When a solder joint melts at 138 °C, this part must shoot forward 12 mm, lift the freed contact strip, and stay as a barrier between strip and electrode. Zero is the middle of its front edge on the track's floor, in the cocked position; y is forwards.

The track is 38 wide and 7.3 high under its lid, with walls at y 12 and y -26. The electrode lies under a window in the floor, 12 wide, from y 0 to 7.

The strip is 8 wide. Its underside runs level at z 1.8, then drops at 45° to the joint along the line y + z = 0.5. Until the joint melts, the slider leans on that slope.

Two springs of 4.5 mm outside diameter sit at x ±15.2, z 3.5. They press on the track's rear wall, must be 24.5 long when cocked, and push with 2.6 N each. They must not buckle. A small arc is possible. Quantity: 3,000 a year.

The slider is a thin blade between two guide barrels, moulded in flame-retardant PBT with 30% glass, which keeps its shape at the solder's melting point.

The blade is 1 mm thick, so it passes 0.8 mm under the level part of the strip. Its front edge has a 45° wedge over the upper half, which lies flat on the strip's slope and turns the push into lift. After 12 mm of travel the blade reaches 5 mm beyond the window and covers its whole width.

The barrels are 7 × 7 mm and 25.7 long, with 0.3 mm of play at each side. That length keeps the slider from jamming crosswise. The springs lie in bores inside them, where long thin coils cannot buckle. Each bore starts at 4.8 mm, 1.5 behind the front, and widens to 5.2 at the rear so that the core draws out. At least 0.8 mm of wall remains.

CAD program (build123d, mm):

```python
"""Slider. A blade with its wedge at y = 0, between two barrels that guide it and enclose the cocked springs."""

from build123d import *

ROOM = 38
WALL = 1.5
DRAFT = 1
BARREL, BORE, BLADE_T, SLIDER_PLAY, TRIP = 7, 4.8, 1, 0.3, 12
SPRING_X = (ROOM - BARREL) / 2 - SLIDER_PLAY


def spring_bores(depth):
    with BuildPart() as bores:
        with BuildSketch(Plane.XZ.offset(WALL)), Locations((0, BARREL / 2)), GridLocations(2 * SPRING_X, 0, 2, 1):
            Circle(BORE / 2)
        extrude(amount=depth, taper=-DRAFT / 2)
    return bores.part


length = ROOM - TRIP - SLIDER_PLAY
with BuildPart() as slider:
    with BuildSketch(), Locations((0, -length / 2)), GridLocations(2 * SPRING_X, 0, 2, 1):
        Rectangle(BARREL, length)
    extrude(amount=BARREL, taper=DRAFT)
    fillet(slider.edges().filter_by(Axis.Y).group_by(Axis.Z)[-1], 3)
    with BuildSketch(Plane.YZ):
        Polygon((-length, 0), (0, 0), (0, BLADE_T / 2), (-BLADE_T / 2, BLADE_T), (-length, BLADE_T), align=None)
    extrude(amount=SPRING_X - (BARREL - BLADE_T) / 2, both=True)
    fillet(slider.edges().filter_by(Axis.Y).filter_by(lambda e: abs(e.center().Z - BLADE_T) < 0.01), BLADE_T / 3)
    add(spring_bores(length), mode=Mode.SUBTRACT)

result = slider.part
```
